Two link pins of a glass lifter's tilt linkage have to be held beside a 70 × 40 mm tube, and this part holds them on one side. From the upper pin's axis as datum, the lower pin lies 17 mm back and 52 mm down. The tube's side, with corners of 7 mm radius, runs vertically past them, from 28 mm in front of the datum to 12 mm behind it, and far enough up and down. Each pin has a body of 29.8 mm diameter, which is welded in from the tube's side and ground flush there. The upper pin is pulled up with 12 kN and the lower one pushed down with 9 kN, each along its link. The links lean back as they rise, 16.5° from the vertical at the upper pin and 21.4° at the lower one, so the lower force has a lever of 34.8 mm about the upper pin, which puts about 314 N m on the tube. The links swing 12 mm outside the tube's side. Outdoor use, 300 a year.

The lower pin's axis lies 5 mm behind the tube, so the tube can't hold it; a plate on the tube's side can hold both pins. S355 plate of 10 mm fits under the swinging links with 2 mm to spare. Bearing pressure at the upper pin is 12,000 / (30 × 10) = 40 MPa.

The plate lies along the tube for 128 mm. Over that length the 314 N m comes down to a couple of about 2.5 kN, an easy load for the welds. The front edge stays 2 mm behind the tube's front, where the rounded corner leaves a groove for the weld. At the top the plate is no deeper than the tube; lower down it widens to reach round the rear pin. At least 11 mm of steel remains round each 30 mm hole. The outline is flat and irregular, so it is laser-cut, with rounded corners.

The model, in FreeCAD:

```python
"""Plain cheek. The origin is the upper pin's axis; x runs back, y up and z through the plate."""

import FreeCAD as App
import Part
from FreeCAD import Vector

PLATE = 10
LONG_FOOT, SHORT_FOOT = (52, -32), (69, -84)  # (back, up) of the upper and the lower pin in the lifter; only their difference counts here
TILT_BODY_D = 30
CHEEK_FRONT, CHEEK_LOW, CHEEK_HIGH, CHEEK_R = -26, -78, 50, 26  # edges from the upper pin's axis; the last is the back edge from the lower pin's axis
SECOND_STUB = (SHORT_FOOT[0] - LONG_FOOT[0], SHORT_FOOT[1] - LONG_FOOT[1])


def upright_edges(shape):
    """The edges that run through the plate."""
    return [e for e in shape.Edges if e.BoundBox.ZLength > PLATE / 2]


back = SECOND_STUB[0] + CHEEK_R
corners = [(CHEEK_FRONT, CHEEK_LOW), (back, CHEEK_LOW), (back, SECOND_STUB[1] + 15), (12, CHEEK_HIGH), (CHEEK_FRONT, CHEEK_HIGH)]
outline = Part.makePolygon([Vector(x, y, 0) for x, y in corners + corners[:1]])
part = Part.Face(outline).extrude(Vector(0, 0, PLATE))
part = part.makeFillet(CHEEK_R - 4, [e for e in upright_edges(part) if e.CenterOfMass.x > back - 0.01])
part = part.makeFillet(6, [e for e in upright_edges(part) if e.CenterOfMass.x < 0 or e.CenterOfMass.y > CHEEK_HIGH - 0.01])
for x, y in ((0, 0), SECOND_STUB):
    part = part.cut(Part.makeCylinder(TILT_BODY_D / 2, PLATE, Vector(x, y, 0)))

result = part
Part.show(result)
```
